To keep a new lock's two keys together until the user parts them, 200,000 of these rings are needed a year. Each key has a slot 6.2 mm long and 3.5 mm wide, with 2.5 mm of metal between the slot and the end of its bow, and is at most 1.8 mm thick and about 19 mm wide there. The keys weigh about 7 g each and must swing freely; people must be able to put them on and take them off by hand, without tools, and carry the bunch in a pocket.

Nothing here needs a thick split ring: the load is 14 g of keys and a pocket's tugging. I coil the ring from 0.8 mm stainless spring wire and cut it off, with no joint and no plating. Left as cut, both ends would be square and sharp, with a burr that can scratch a finger or snag a pocket. So the cut rings are tumbled until the burrs are gone and the ends' edges are rounded to about 0.1 mm. The model shows the ends as cut, before tumbling.

The coil has one radius, 11 mm to the wire's centre, which leaves 21.2 mm clear inside for two bows to swing. It makes 1.4 turns, so the ends overlap by 0.4 × 2π × 11 = 28 mm. A key has to travel that whole overlap to come off, which it will not do by chance.

The turns lie against each other, at a pitch of 0.81 mm. To wind a key on, one end is lifted by the key's thickness and the slot is led round. Two wires side by side measure about 1.6 mm, well inside the 3.5 mm slot, so both keys stay loose on the doubled part.

The model, in CadQuery:

```python
"""Key ring."""

import cadquery as cq

RING_R, RING_WIRE, RING_TURNS = 11, 0.8, 1.4
RING_PITCH = RING_WIRE + 0.01  # close-wound

coil = cq.Wire.makeHelix(RING_PITCH, RING_PITCH * RING_TURNS, RING_R, lefthand=True)

# The ends are drawn as cut; tumbling then rounds their edges to about 0.1
ring = (
    cq.Workplane(cq.Plane(coil.startPoint(), xDir=(1, 0, 0), normal=coil.tangentAt(0)))
    .circle(RING_WIRE / 2)
    .sweep(coil, isFrenet=True)
)

result = ring
```
